Two short parallel links join the knee and ankle cases of a powered leg, so that a spring between the cases can measure the wearer's weight. You have the rear one.

Datum: the ankle case's 6 mm pin. The knee case's 6 mm pin is 16 mm away, toward the rear and 16 deg above level. The slots in both cases are 21 mm wide. Each pin gets two drawn needle cups, 10 mm outside and 9 mm long, with a 10 mm thrust washer, 1 mm thick, at either end.

Under load the knee pin sinks by 3 mm, and the link turns 11 deg. With no load the spring lifts that pin with 147 N, and the link must stop the movement at the position given. For this the ankle case has a flat floor 7 mm below the datum, reaching 10.9 mm ahead of it. From there a corner of 3.2 mm radius rises to a wall 14.1 mm ahead of the datum, which the link must clear as it turns.

Worst pull between the pins: 2.6 kN. Five a year.

Both jobs fit in one flat piece: two eyes that carry the pull, and a tail that stops the upward swing.

The eyes have a radius of 6.5 mm round 9.99 mm bores, a press fit for the needle cups. That leaves 1.5 mm of wall, and over the link's 19.9 mm width the pull makes 2,600 / (2 x 1.5 x 19.9) = 44 MPa. The width takes both cups and half of each washer, and leaves 0.05 mm between washers and slot on either side.

The tail reaches forward past the ankle pin, and its flat underside lands on the case floor 7 to 10.5 mm ahead of the pin. The spring's 147 N then presses there with about 215 to 325 N, depending on where the tail bears.

It is milled from 42CrMo4, with both bores reamed in one set-up so that the pins stay parallel, and nickel-plated with the bores masked, because a layer in them would squeeze the needle cups onto their pins.

The model, in CadQuery:

```python
"""Rear link. Its tail lands on the ankle housing and holds the spring's preload."""

import math
import cadquery as cq


def polar(r, angle, at=(0, 0)):
    return at[0] + r * math.cos(math.radians(angle)), at[1] + r * math.sin(math.radians(angle))


NEEDLE_TIGHT = 0.01  # a drawn cup takes its size from its N7 seat
LINK_NEEDLES = (6, 10, 9)
LINK, LINK_ANGLE, LINK_R, LINK_Z = 16, 16, 6.5, (0.55, 20.45)
REAR_PIVOT = (52.6, 164.5)
TAIL, TAIL_R, TAIL_LAND = (10.5, 7), 2.5, 157.5


def bends(circles):
    """A band runs anticlockwise round circles (x, y, radius). For each: the angle at which it runs on, its sweep, and the ends of the straight that follows."""
    pairs = list(zip(circles, circles[1:] + circles[:1]))
    out = [math.degrees(math.atan2(b[1] - a[1], b[0] - a[0]) - math.acos((a[2] - b[2]) / math.dist(a[:2], b[:2]))) for a, b in pairs]
    for k, (a, b) in enumerate(pairs):
        yield a, out[k - 1], (out[k] - out[k - 1]) % 360, (polar(a[2], out[k], a), polar(b[2], out[k], b))


def wrap(circles, z):
    """The outline of such a band, at height z."""
    outline = cq.Workplane("XY", origin=(0, 0, z))
    for k, (circle, start, sweep, straight) in enumerate(bends(circles)):
        if k == 0:
            outline = outline.moveTo(*polar(circle[2], start, circle))
        outline = outline.threePointArc(polar(circle[2], start + sweep / 2, circle), straight[0]).lineTo(*straight[1])
    return outline.close()


LINK_EYES = [(0, 0), polar(LINK, LINK_ANGLE)]
tail = [(0, 0, LINK_R), *((-x, TAIL_LAND + TAIL_R - REAR_PIVOT[1], TAIL_R) for x in TAIL)]

result = (
    wrap([*((*eye, LINK_R) for eye in LINK_EYES), *tail], LINK_Z[0])
    .pushPoints(LINK_EYES)
    .circle((LINK_NEEDLES[1] - NEEDLE_TIGHT) / 2)
    .extrude(LINK_Z[1] - LINK_Z[0])
)
```
